A small drone of up to 7.5 kg stands on two straight skids, one under each landing leg. Design the skid.

It is held only at its middle, in a nylon sleeve 43.8 mm long with a 14.2 mm bore. It is pushed in from one end, and a 2 mm spring pin through the sleeve's middle, level with the ground, must secure it. Each end carries a rubber ferrule made for 14 mm tube, 14 mm deep and 20 mm outside. These are the aircraft's feet, and should stand at least 320 mm apart fore and aft, within 400 mm overall.

The sleeve's flat underside hangs 1.3 mm above the ground and must stay clear when parked, at 18 N a foot. Landing with one end low puts 112 N on a single foot. Every gram costs flying time.

Sleeve and ferrules call for 14 mm outside; length, wall and alloy are mine. I saw a straight 345 mm length of 7075-T6 tube with a 0.8 mm wall. It weighs about 32 g.

With one end low, the load acts about 152 mm beyond the sleeve: 112 N × 152 mm / 104 mm³ = 164 MPa, a third of the alloy's yield. Parked, each end bends up by 18 × 149² × (149/3 + 43.8/2) / (71,000 × 725) = 0.6 mm. The sleeve's underside therefore stays clear, before any squash of the rubber, which needs a test.

The 2 mm pin hole crosses the tube at mid-length. It runs level, so it lies where vertical bending causes least stress.

Both ends taper by 0.4 mm in radius over 1.5 mm, which leads the tube into the sleeve and the tight ferrules. Black anodising protects it.

The part in CadQuery (millimetres):

```python
"""Skid."""

import cadquery as cq

SPRING_PIN_D = 2
TUBE_TAPER = 0.4
TUBE_TAPER_L = 1.5
SKID_D = 14
SKID_WALL = 0.8
SKID_L = 345

diameter = SKID_D
length = SKID_L
wall = SKID_WALL
pins = [0]

r = diameter / 2
half = [(r - wall, 0), (r - TUBE_TAPER, 0), (r, TUBE_TAPER_L)]
piece = (
    cq.Workplane("XZ")
    .polyline(half + [(x, length - z) for x, z in reversed(half)])
    .close()
    .revolve(360, (0, 0, 0), (0, 1, 0))
)
holes = (
    cq.Workplane("XZ")
    .pushPoints([(0, length / 2 + z) for z in pins])
    .circle(SPRING_PIN_D / 2)
    .extrude(diameter, both=True)
)

result = piece.cut(holes)
```
